A guide rail 170 mm long is screwed to an aluminium beam, and something inside the beam has to take the screws. That something is your part.

Taking the rail's middle as zero, there are seven M3 screws at 0, ±25, ±50 and ±75. They enter through a 4.4 mm mouth between lips 2.5 mm thick. Behind the lips is a slot 8.4 wide and 5.4 high, open at the beam's ends until the plates go on. The screw tips reach 4 mm past the inner face of the lips. Each goes in with threadlocker and is tightened to 1 N m, about 1.7 kN, and the lips are soft aluminium. The rail carries a moving carriage, so nothing may work loose. It's a dry indoor machine, and we build 900 of these axes a year.

Seven loose nuts would each have to be found under its hole, and each would press on a short piece of lip. One strip as long as the rail, 170 mm, puts all seven threads at the right pitch and spreads the pull along both lips.

I take C45 key steel, 8 × 5 mm, so the section needs no milling: saw, drill and tap M3 through. In the 8.4 × 5.4 slot it has 0.4 mm of play each way, enough to slide in from the end but too little to turn over. The screws use 4 mm of thread, eight turns, which steel bears easily at 1.7 kN. The corners are rounded 0.4 mm. Zinc plating is enough indoors.

CAD program (CadQuery, mm):

```python
"""Nut strip."""

import cadquery as cq

RAIL_L = 170
RAIL_PITCH = 25
RAIL_HOLES = [k * RAIL_PITCH for k in range(-3, 4)]
STRIP_W, STRIP_T, STRIP_R = 8, 5, 0.4


strip = (
    cq.Workplane("XY", origin=(0, -STRIP_T / 2, 0))
    .box(STRIP_W, STRIP_T, RAIL_L)
    .edges("|Z")
    .fillet(STRIP_R)
    .faces(">Y")
    .workplane(origin=(0, 0, 0))
    .pushPoints([(0, z) for z in RAIL_HOLES])
    .hole(2 * 1.5)
)

result = strip
```
